Long boards hang over the end of a saw's crosscut fence. A small shelf under the fence's pull-out end should carry them.

- The fence end is a profile 60 mm wide and 178 mm long, with a 2 mm cap on its free end. Its underside lies level with the saw's table, and the shelf's top must lie there too.
- Two M6 screws hold it from below, on the profile's middle line, 51 and 127 mm from the free end.
- Boards rest on it on either side of the fence, up to 65 mm out, with 100 N at the edge. It should give by less than 1 mm.
- People walk past the free end at hip height.
- The shelf moves with the fence end, 700 mm in and out.

One per saw, 600 a year. Indoors.

A flat plate screwed under the profile puts its top at table level by itself. It is laser-cut from 3 mm DC01 sheet, tumbled to take off the sharp edges, and powder coated.

It is 192 mm wide and so reaches 66 mm beyond the fence on each side. A load there pulls the plate away from the profile's underside, so it hangs from the screws, 96 mm in from the edge, and its other half bears up against the profile's far side, 30 mm beyond them. It bends between the two as well. With 100 N at the edge, carried by only 90 mm of its length, 2.5 mm sheet would give 1.6 mm there, at about 110 MPa beside a screw hole, and miss the limit of 1 mm by 0.6 mm. The sheet is therefore 3 mm thick: the edge gives 0.9 mm, at about 77 MPa. No fold or rib is needed.

Towards the free end the plate narrows from 192 to 84 mm over 88 mm, so no square corner sticks out where people pass. All corners are rounded by 3 mm. At that end it runs 2 mm past the profile to cover the cap; at the other it stops 2 mm short, so that it cannot hold the fence end off its neighbour when pushed home. The two holes are 6.6 mm.

The model, in CadQuery:

```python
"""Fence shelf."""

import cadquery as cq

FENCE_END_L = 178
FENCE_SHELF_T = 3
STRIP_THREADS = [(-38, 0), (38, 0)]  # the two M6 threads, from the middle of the profile's length
END_SCREWS = [(0, FENCE_END_L / 2 + u) for u, _ in STRIP_THREADS]


def make_fence_shelf():
    """Carries the far end of long work."""
    return (
        cq.Workplane("XY")
        .polyline([(-42, -2), (42, -2), (96, 86), (96, FENCE_END_L - 2), (-96, FENCE_END_L - 2), (-96, 86)])
        .close()
        .extrude(-FENCE_SHELF_T)
        .edges("|Z")
        .fillet(3)
        .faces(">Z")
        .workplane(origin=(0, 0, 0))
        .pushPoints(END_SCREWS)
        .hole(6.6)
    )


result = make_fence_shelf()
```
